A drone's spray boom is a tube that must be shut at both ends, yet open easily for flushing and for sliding the nozzles off. That takes 200 closures a year.

- The boom's end has an internal thread M12 × 1, 11 mm deep. Its outside is 14 mm, tapered to 13 mm at the end face.
- A rubber washer, 10.5 × 16 × 1.5 mm, seals on that end face. It should be squeezed to about 1.2 mm.
- Liquid at 5 bar: over the washer's full 16 mm that is at most 100 N outward.
- The closure is worked by hand, often wet. Nothing limits the space beyond the boom's end.
- Water and roof-cleaning liquids. It hangs far out from the aircraft's centre, so it should be light.

A screw plug suits a threaded tube end and comes out by hand. It is turned from 6061-T6 bar and anodised.

The head is 18 mm across and 14 mm long, enough for two fingers, and covers the 16 mm washer fully. Wet fingers would slip on a smooth head, so it has a straight knurl of 0.8 mm pitch, 0.3 mm deep and 12 mm long, made before anodising. The ridges run along the head, square to the way the fingers turn it. Behind the head a relief 3 mm long is cut to 10.5 mm. It centres the washer and gives the thread a clean end. The stub reaches 10 mm from the head. With the washer squeezed to 1.2 mm it enters the boom by 8.8 mm, short of the thread's end, so the washer always tightens first.

An 8 mm bore from the inner end removes about 3 g and leaves a 3 mm end wall. At the relief 1.25 mm of wall remains; 100 N over 36 mm² is under 3 MPa.

No shoulder limits the squeeze. It depends on the user's hand, and a pressure test must show that it seals.

CAD program (CadQuery, mm):

```python
"""Boom cap. A knurled plug, screwed in on a washer; it comes out for flushing, and to let the nozzles off."""

import cadquery as cq

LEAD_IN = 0.4
BOOM_CAP_D = 18
BOOM_CAP_L = 14
BOOM_CAP_BORE = 8
BOOM_THREAD_D = 12
BOOM_CAP_STUB = 10
BOOM_CAP_RELIEF = 3
KNURL_TEETH = 70  # a pitch of 0.8 round the head
KNURL_L = 12
KNURL_H = 0.3
CAP_WASHER = (10.5, 16, 1.5)


BOOM_CAP_PROFILE = [
    (0, BOOM_CAP_STUB), (BOOM_THREAD_D / 2 - 0.7, BOOM_CAP_STUB), (BOOM_THREAD_D / 2, BOOM_CAP_STUB - 0.7), (BOOM_THREAD_D / 2, BOOM_CAP_RELIEF), (CAP_WASHER[0] / 2, BOOM_CAP_RELIEF), (CAP_WASHER[0] / 2, 0),
    (BOOM_CAP_D / 2, 0), (BOOM_CAP_D / 2, LEAD_IN - BOOM_CAP_L), (BOOM_CAP_D / 2 - LEAD_IN, -BOOM_CAP_L), (0, -BOOM_CAP_L),
]

cap = (
    cq.Workplane("XZ")
    .polyline(BOOM_CAP_PROFILE)
    .close()
    .revolve(360, (0, 0, 0), (0, 1, 0))
    .faces(">Z")
    .workplane(origin=(0, 0, BOOM_CAP_STUB))
    .hole(BOOM_CAP_BORE, BOOM_CAP_STUB + BOOM_CAP_L - BOOM_CAP_RELIEF)
)

# the knurl's grooves, midway along the head
grooves = (
    cq.Workplane("XY", origin=(0, 0, -(BOOM_CAP_L + KNURL_L) / 2))
    .polarArray(BOOM_CAP_D / 2, 0, 360, KNURL_TEETH)
    .polygon(4, 2 * KNURL_H)
    .extrude(KNURL_L)
)

result = cap.cut(grooves)
```
